Four insulated busbars lie face to face as a block 26 mm thick and 57.5 mm wide, with 2.25 mm corner radii. Something must hold them together as one core before a two-part casing of 2 mm steel closes over it. That casing is formed to suit the core and ends 175 mm each way from mid-length. In a vertical run the core, about 6 kg, must not slide through it by more than 0.5 mm either way. Beyond the casing an 18 mm fire board surrounds the core, and above that comes sealant, which must reach the bars' own insulation. It sees 950 °C in a fire; 1,500 are needed a year.

I bind the block with glass tape, wound tight and varnished. Steel bands would hold as well, but they would put hard edges on the insulation under the casing. At 0.5 mm the winding makes a core of 27 x 58.5 mm and adds little resistance to the heat going out. In a fire the glass softens before 950 °C; from then on the casing has to hold the block, and the bars' own insulation keeps them apart.

The same tape does the locating. Beyond each end of the casing it is built up by another 2 mm into a collar, which stands in front of the edge of the casing's 2 mm sheet. Each collar starts 175.5 mm from mid-length, which gives the 0.5 mm of play, and the core's 60 N or so rests on nearly its whole rim. No hole or clip touches the bars. The collars and the winding both stop at 193 mm, level with the top of the fire board, so the sealant above meets the bars' insulation directly. The binding is 386 mm long in all.

The model, in FreeCAD:

```python
"""Binding. Built up to a collar beyond each end of the casing: the collars locate the bars lengthwise."""

import FreeCAD as App
import Part
from FreeCAD import Vector

BAR_T, BAR_W, BAR_EDGE_R = 4, 55, 1
WRAP = 1.25  # ten layers of mica tape all the way between the bare tips
BINDING, COLLAR = 0.5, 2  # glass tape, wound to a gauge, and what its collars stand above it
STACK_PITCH = BAR_T + 2 * WRAP
STACK_X, STACK_Y = 2 * STACK_PITCH + BINDING, BAR_W / 2 + WRAP + BINDING
STACK_R = BAR_EDGE_R + WRAP + BINDING
CASING_L = 350
PLAY = 0.5  # from each end of the casing to its collar
BOARD_T = 18  # the fire board beyond each end of the casing
SEAL_Z = CASING_L / 2 + BOARD_T


def stack_block(z, length, skin=0):
    x, y = STACK_X + skin, STACK_Y + skin
    block = Part.makeBox(2 * x, 2 * y, length, Vector(-x, -y, z))
    upright = [e for e in block.Edges if e.BoundBox.ZLength > length / 2]
    return block.makeFillet(STACK_R + skin, upright)


collar = stack_block(CASING_L / 2 + PLAY, BOARD_T - PLAY, COLLAR)
binding = stack_block(-SEAL_Z, 2 * SEAL_Z)
binding = binding.multiFuse([collar, collar.mirror(Vector(0, 0, 0), Vector(0, 0, 1))]).removeSplitter()
binding = binding.cut(stack_block(-SEAL_Z, 2 * SEAL_Z, -BINDING))

result = binding.removeSplitter()
Part.show(result)
```
